We need a support for one edge of the sheet-metal floor in a 2 m welded track section. Measure along the track from the section's middle. It rests on four cross tubes, 160 mm wide, centred at ±260 and ±780. End flanges stand at ±982; between the side beams they reach only as high as the tops of the tubes. The floor sheets are 3 mm thick and have 6.5 mm holes at −870, −130, −70, 670 and 730, all on a line 30 mm from the side beam's face. M5 × 8 screws hold them from above. The hole at 730 lies over a cross tube, which must not be drilled. The floor carries cables only and nobody stands on it: allow 100 N in the middle of a gap between tubes. The section is welded and painted, and works among chips and coolant mist. We need 100 a year.

The widest gap between tubes is 520 − 160 = 360 mm. A 40 × 6 mm flat in S235 under 100 N at mid-gap sees 100 × 360 / 4 / (40 × 6² / 6) = 38 MPa, so stock bar is enough and only needs sawing, drilling and tapping.

Thickness follows from the screws. They pass 3 mm of sheet and reach 5 mm further; 6 mm holds that thread and keeps the tip 1 mm off the tube.

The flat is 1,964 mm long, the full distance between the flanges. It lies above their top edges, so a bar sawn slightly long does not jam. Centred on the hole line, its 40 mm width stays 10 mm clear of the beam. The five M5 threads are drilled and tapped right through before the flat is welded to the cross tubes: afterwards the tube closes the hole at 730 from below, and drill and tap would cut into it. The sheets' 6.5 mm holes leave each screw 0.75 mm every way for what the welding shifts, and plugs keep paint out of the threads.

The model, in CadQuery:

```python
"""Short ledge."""

import cadquery as cq

SHORT, LONG = 2000, 4000
SECTIONS = [(0, SHORT), (SHORT, LONG), (SHORT + LONG, LONG), (SHORT + 2 * LONG, LONG)]  # start, length
FLANGE_T = 18
LEDGE_W = 40
LEDGE_T = 6
TRAY_START = 100
TRAY_L = 800
TRAY_SCREW_END = 30
TRAYS = 17


def row(count, pitch):
    return [(k - (count - 1) / 2) * pitch for k in range(count)]


TRAY_Y = [TRAY_START + (k + 0.5) * TRAY_L for k in range(TRAYS)]
TRAY_END = TRAY_START + TRAYS * TRAY_L
TRAY_HOLES = row(2, TRAY_L - 2 * TRAY_SCREW_END)
TRAY_SCREW_Y = [y + dy for y in TRAY_Y for dy in TRAY_HOLES] + [TRAY_END + TRAY_SCREW_END]


def ledge_holes(length):
    start = next(y for y, size in SECTIONS if size == length)
    return [y - start - length / 2 for y in TRAY_SCREW_Y if start < y < start + length]


length = SHORT

flat = (
    cq.Workplane("XY")
    .rect(LEDGE_W, length - 2 * FLANGE_T)
    .extrude(-LEDGE_T)
    .pushPoints([(0, y) for y in ledge_holes(length)])
    .hole(5)
)

result = flat
```
